A laser diode and its focusing lens must share one axis inside an engraver's heat sink. Datum: the lower end of the part that joins them, with z up; the beam leaves downwards.

- The heat sink has a 12 mm bore, 40 mm long, open below. An M3 set screw in its side acts 18.5 mm above its lower face. The part must come to rest against that face.
- Diode: TO-56, flange 5.6 x 1.2 mm, can 3.55 mm across pointing down, legs up. It gives off about 2.3 W, which must reach the sink.
- The lens sits in a ring with a male M9 x 0.5 thread, screwed in from below. In its normal place the ring's upper end is at z = 9.5. It moves up 1.5 mm and down 2 mm from there.
- The underside of the diode's flange must be 11.1 mm above that upper end.
- A coil spring, 8 mm outside, pushes the ring down. It needs at least 6 mm of length.
- 10,000 a year.

Every surface is round and the axes must agree, so it is turned. I choose brass C360: it cuts fine threads cleanly and conducts heat well.

The outside is 11.96 mm, a slide fit in the sink, with a 14 mm flange, 1 mm thick, as its stop. Even if the 0.02 mm gap were all air, 2.3 W across some 860 mm² would cost only about 2 K.

The diode's seat is at 9.5 + 11.1 = 20.6 mm. Its bore is 5.58 mm, 0.02 mm tight, over just 1.5 mm. A 5.7 mm entry lets the diode drop in before it is pressed. A flange at its lower limit of size may not be gripped, so a ring of heat-conducting epoxy goes into the entry, behind the flange. Below the seat a 3.8 mm passage clears the can.

The M9 thread is 12 mm long, so the ring stays in it at its highest, 11 mm. Above it a plain bore runs on to z = 18 and leaves the spring 7 mm at its shortest. The set screw meets the barrel at z = 19.5, where the wall is 4 mm thick and cannot squeeze the thread.

CAD program (OpenSCAD, mm):

```openscad
// Diode barrel.

$fn = 96;

barrel_d = 11.96;
barrel_l = 24;
barrel_flange_d = 14;
barrel_flange_t = 1;

// M9 x 0.5, the usual laser lens thread
lens_thread = 9;
lens_pitch = 0.5;
barrel_thread_l = 12;
barrel_room_l = 18;

// the seat grips the TO-56 flange, 0.02 tight; the way clears the can
diode_seat = 5.58;
diode_seat_z = 20.6;
diode_way = 3.8;

// it drops down the entry, and is pressed only over the grip
diode_entry = 5.7;
diode_grip = 1.5;

chamfer = 0.4;

out = barrel_d / 2;
flange = barrel_flange_d / 2;
thread = lens_thread / 2;
core = (lens_thread - lens_pitch) / 2;

module barrel() {
    // The half section, from [radius, height] corners.
    rotate_extrude()
        polygon([
            [thread + 0.2, 0],
            [flange, 0],
            [flange, barrel_flange_t],
            [out, barrel_flange_t],
            [out, barrel_l - chamfer],
            [out - chamfer, barrel_l],
            [diode_entry / 2 + chamfer, barrel_l],
            [diode_entry / 2, barrel_l - chamfer],
            [diode_entry / 2, diode_seat_z + diode_grip + chamfer],
            [diode_seat / 2, diode_seat_z + diode_grip],
            [diode_seat / 2, diode_seat_z],
            [diode_way / 2, diode_seat_z],
            [diode_way / 2, barrel_room_l],
            [core, barrel_room_l],
            [core, barrel_thread_l],
            [thread, barrel_thread_l],
            [thread, 0.2]
        ]);
}

barrel();
```
